Twelve a year, two per vehicle: a backing plate that makes the emergency stop button stand out from a grey cabinet wall and leaves room for a label beside it.

One plate goes on each of two slanted wall faces, which are mirror images. Measure from the face's front corner, and up from the cabinet's foot:

- Button hole in the wall: 22.5 diameter, 163 back, 975 up. The wall is 2.5 thick.
- Button: collar 29, head 40 in diameter. A ring nut behind the wall clamps it, and its barrel is 18 long.
- A coloured panel wraps round the corner and covers the first 50 of the face from 992 upwards.
- The face ends at 217.

The label needs a field at least 70 wide. The plate must not turn when the button is struck or twisted.

Two mirrored faces would normally mean two parts. A flat plate without bends or countersinks can simply be turned over, so one drawing serves both sides. It is cut by laser from 2 mm DC01 and painted yellow, on both faces because either may lie outside. White would stand out from the grey wall too, but it is the wrong colour here: ISO 13850 asks for yellow behind the red button of an emergency stop.

The plate is 143 wide and 81 high, with a 22.5 hole for the button. The hole sits off centre: the long side runs 110 toward the front corner and ends 53 from it, just clear of the coloured panel's 50. Between that edge and the button's 40 head lies a field 90 wide for the label. On the other side the plate ends 21 before the rear corner.

Plate and wall together are 4.5 thick, well within the barrel's 18. The button's nut clamps them, and glue behind the plate stops it from turning. The lower edge slopes up under the button, and all corners are rounded to 5.

CAD program (FreeCAD, mm):

```python
"""Stop plate, seen from outside on the face whose front corner is at the left.

The origin lies on the wall, 128 back from that corner and 975 up from the cabinet's foot; x runs back and y up.
Both faces are painted yellow: turned over, the plate serves the other side.
"""

import FreeCAD as App
import Part
from FreeCAD import Vector

TRIM_T = 2

STOP_PLATE = [(-75, -55), (-10, -55), (68, -18), (68, 26), (-75, 26)]
STOP_PLATE_R = 5
STOP_BUTTON_U = 35
BUTTON_HOLE = 22.5

points = [Vector(x, y, 0) for x, y in STOP_PLATE]
plate = Part.Face(Part.makePolygon(points + points[:1])).extrude(Vector(0, 0, TRIM_T))
upright = [e for e in plate.Edges if e.BoundBox.ZLength > TRIM_T / 2]
plate = plate.makeFillet(STOP_PLATE_R, upright)
plate = plate.cut(Part.makeCylinder(BUTTON_HOLE / 2, TRIM_T + 2, Vector(STOP_BUTTON_U, 0, -1)))

result = plate
Part.show(result)
```
